Inside a transformer's wiring compartment, each 125 A phase needs a conductor from its bar to the load's cable lug. Faults reach 8.1 kA for 0.1 s.

Datum: the top front edge of the bar, 25 mm wide, on its centreline. The conductor is brazed to the bar's last 20 mm. Foamed resin reaches 7 in front of the datum. An insulating board has its front face at 26, from 91 to 127 up.

The lug lies against the conductor in front of the board, on an M8 bolt 109 up. Only the front is in reach, but the board has a 16 hole behind the bolt. The lug leans 45° down to the left. Its turn-stop rib hooks over an edge up to 13 from the bolt, opposite the cable, and is 1.8 deep. An M10 bolt into an insulator, 40 left of the lug bolt, takes the pull of stiff 4/0 cable. The next terminal is 95 away; keep 8 of air. 900 a year.

This conductor has to carry 125 A, hold a leaning lug and pass the cable's pull to an insulator. It is one piece of 2 copper sheet, laser cut, folded to an L and deburred, with the head tinned for the lug.

The strap is 40 wide: 125/80 = 1.6 A/mm². The broad face also sheds heat to the compartment's air. The foot laps the bar by 20, then runs forward and turns up against the board's front.

The head has a 10.5 hole for a clinched M8 nut, so the lug is tightened from the front, metal to metal. Its upper right corner is cut at 45°, 12.5 from the bolt. The lug's rib hooks over that edge with 0.5 play, and the 2 sheet is thicker than the rib is deep.

An ear to the left has an 11 hole for the insulator's bolt. A sloping gusset joins it to the strap. The head is 75 wide, which leaves 20 to the next terminal.

The part in OpenSCAD (millimetres):

```openscad
// Terminal strap. Laps the end of the phase's bar.
// x runs forward, y to the right and z up; the brief's datum, the bar's top front edge, lies at [305, 0, 126].

$fn = 96;
eps = 0.01;

BAR_T = 3;
LEAD_LAP = 20;
BOARD_X = 325;
BOARD_T = 6;
BOARD_FRONT_X = BOARD_X + BOARD_T;
SECONDARY_BOARD_Z = [217, 253];
FINISH_Z = 123;
FINISH_X = 305;  // the front end of the bar, in the foamed resin
// the straps that rise from there to the secondary's lugs
TERMINAL_W = 40;
TERMINAL_T = 2;
TERMINAL_GUSSET = 15;
TERMINAL_Z = FINISH_Z + BAR_T + TERMINAL_T / 2;
// each terminal is bolted down by an ear beside its lug
EAR_ASIDE = 40;
EAR_EDGE = 15;
FLAG_R = 3;
LARGE_LUG_TANG = 25;
SECONDARY_LUG_Z = (SECONDARY_BOARD_Z[0] + SECONDARY_BOARD_Z[1]) / 2;
LUG_SLANT = 45;  // the secondary's lugs lean toward their entry, so that the stiff cables need only half a bend
CLEARANCE_10 = 11;
CLINCH_8_HOLE = 10.5;

flag = BOARD_FRONT_X + TERMINAL_T / 2;
half = TERMINAL_W / 2;
end = -EAR_ASIDE - EAR_EDGE;
top = LARGE_LUG_TANG / 2 / cos(LUG_SLANT);
neck = -EAR_EDGE - TERMINAL_GUSSET;

function arc(c, r, from, to, n = 24) =
    [for (i = [0 : n]) let (a = from + (to - from) * i / n) c + r * [cos(a), sin(a)]];

// The section of a sheet t thick, bent up at radius r, whose middle runs
// from start along x to the corner, then up to height z.
module folded(start, corner, z, t, r) {
    c = corner + [-r - t / 2, r + t / 2];
    polygon(concat(
        [start - [0, t / 2]],
        arc(c, r + t, -90, 0),
        [[corner[0] + t / 2, z], [corner[0] - t / 2, z]],
        arc(c, r, 0, -90),
        [start + [0, t / 2]]
    ));
}

// The flag behind the lug, with its ear, about the lug's bolt.
module head() {
    polygon([
        [half, neck],
        [half, top - half * tan(LUG_SLANT)],
        [0, top],
        [-half - TERMINAL_GUSSET, top],
        [-half - TERMINAL_GUSSET, -EAR_EDGE],
        [-half, neck]
    ]);
    hull() {
        for (y = [-EAR_EDGE + FLAG_R, top - FLAG_R])
            translate([end + FLAG_R, y]) circle(FLAG_R);
        translate([-half - TERMINAL_GUSSET, -EAR_EDGE])
            square([TERMINAL_GUSSET, top + EAR_EDGE]);
    }
}

module strap() {
    rotate([90, 0, 0])
        linear_extrude(TERMINAL_W, center = true)
            folded([FINISH_X - LEAD_LAP, TERMINAL_Z], [flag, TERMINAL_Z],
                   SECONDARY_LUG_Z + neck + eps, TERMINAL_T, TERMINAL_T);

    translate([BOARD_FRONT_X, 0, SECONDARY_LUG_Z])
        rotate([90, 0, 90])
            linear_extrude(TERMINAL_T)
                difference() {
                    head();
                    translate([-EAR_ASIDE, 0]) circle(d = CLEARANCE_10);
                    circle(d = CLINCH_8_HOLE);
                }
}

strap();
```
